An inflated link about 92 mm across, wrapped in 10 mm foam, is held at a robot's shoulder by a split clamp; this is the half that carries it. Take the origin where shoulder axis and link axis cross, x along the link and y along the shoulder axis. The foam leaves 66 mm between its rims, from x = -39 to 27. The driving hub meets the part at y = -62 with a 34 mm face, a 14 mm pilot 2 mm high, four M4 screws with 9 mm washers on a 24 mm circle at 45 degrees, and two 4 mm dowels 6 mm proud at x = ±12. The other half meets it at y = 0, with M4 screws at x = -27 and 1, z = ±62. A ceramic eyelet with a 6 mm shank sits at x = -14, y = -71, z = 24, and its cord loads it with about 60 N. The hub's torque is 6.4 N m. Two a year, indoors.

At two a year I print this in solid ABS. It stands on its end, so the layers lie across the link and the clamp's hoop load runs along them, not across.

The bore's radius is 52.5 mm. With the link at about 46, that squeezes the foam from 10 mm to about 6.5, enough to grip without hard contact. The wall is 5 mm, since all the arm's load passes through this half into the hub.

A flat pad 34 mm high meets the hub. Screw heads and washers sink into pockets in the bore, so that they stay clear of the foam. The dowels take the torque: 267 N each on 4 by 6 mm is 11 MPa in the plastic. Their holes are reamed after printing.

The eyelet's lug is 6 mm thick and holds the cord 19 mm out from the wall, so 60 N puts 1.1 N m on its root. A 4 mm radius eases the root's upper corner. The ears are 7 mm thick.

The model, in CadQuery:

```python
"""Saddle. The clamp's near half, which the hub carries on two dowels; its screws' heads and washers are sunk away from the foam."""

import math

import cadquery as cq

LINER_R = 44.5
CUFF_R = 52.5
SADDLE_WALL, LUG_BLEND = 5, 4  # the near half alone leads the tendons' pull into the hub; radius at the root of its lug
CUFF_X = (-38, 26)
EAR_X, EAR_PITCH, EAR_Z, EAR_T, EAR_R = -13, 28, 62, 7, 7
PAD_Y, PAD_HALF = 62, 17  # face for the hub
EYE_X, EYE_Y, EYE_Z = -14, 71, 24  # tendon eyelets
LUG_R, LUG_T = 5.5, 6
EYELET_D = 6
HUB_PILOT, HUB_PILOT_L = 14, 2
HUB_PCD = 24
HUB_DOWEL = 4
SADDLE_GRIP, WASHER_D, WASHER_T = 5, 9, 0.8  # under the heads of the hub's screws
PRESS = 0.02  # a dowel's hole is reamed so much smaller, and for a slip fit so much larger
METRIC = {3: (3.4, 5.5, 3, 2.5), 4: (4.5, 7, 4, 3), 6: (6.6, 10, 6, 5)}
M4_CLEAR = METRIC[4][0]

length = CUFF_X[1] - CUFF_X[0]
outer_r = CUFF_R + SADDLE_WALL
section = cq.Workplane("YZ", origin=(CUFF_X[0], 0, 0))
lug_plane = cq.Workplane("YZ", origin=(EYE_X - LUG_T / 2, 0, 0))
ear_plane = cq.Workplane("XZ", origin=(EAR_X, 0, 0))

pad = section.center(-PAD_Y / 2, 0).rect(PAD_Y, 2 * PAD_HALF).extrude(length)
ears = (
    ear_plane.rect(2 * (EAR_X - CUFF_X[0]), 2 * (EAR_Z + EAR_R))
    .extrude(EAR_T)
    .edges("|Y")
    .fillet(2 * EAR_R)
)
lug = (
    lug_plane.center(-(EYE_Y + LINER_R) / 2, EYE_Z)
    .slot2D(EYE_Y - LINER_R + 2 * LUG_R, 2 * LUG_R)
    .extrude(LUG_T)
)

saddle = (
    section.moveTo(0, outer_r)
    .threePointArc((-outer_r, 0), (0, -outer_r))
    .close()
    .extrude(length)
    .union(pad)
    .union(ears)
    .union(lug)
    .cut(section.circle(CUFF_R).extrude(length))
    .cut(lug_plane.center(-EYE_Y, EYE_Z).circle(EYELET_D / 2).extrude(LUG_T))
    .cut(ear_plane.rarray(EAR_PITCH, 2 * EAR_Z, 2, 2).circle(M4_CLEAR / 2).extrude(EAR_T))
)

# root of the lug, on the side away from the pad
root_z = EYE_Z + LUG_R
root = (EYE_X, -math.sqrt(outer_r**2 - root_z**2), root_z)
saddle = saddle.edges("|X").edges(cq.selectors.NearestToPointSelector(root)).fillet(LUG_BLEND)

# the hub's pilot, screws and dowels
pilot = (
    cq.Workplane("XZ", origin=(0, -PAD_Y, 0))
    .circle(HUB_PILOT / 2 + 0.15)
    .extrude(-(HUB_PILOT_L + 0.5))
)
hub_plane = cq.Workplane("ZX", origin=(0, SADDLE_GRIP + EAR_R - PAD_Y, 0))
saddle = (
    saddle.cut(pilot)
    .copyWorkplane(hub_plane)
    .polarArray(HUB_PCD / 2, 45, 360, 4)
    .cboreHole(M4_CLEAR, WASHER_D + 1, EAR_R + WASHER_T)
    .copyWorkplane(hub_plane)
    .pushPoints([(0, -HUB_PCD / 2), (0, HUB_PCD / 2)])
    .hole(HUB_DOWEL + PRESS)
)

result = saddle
```
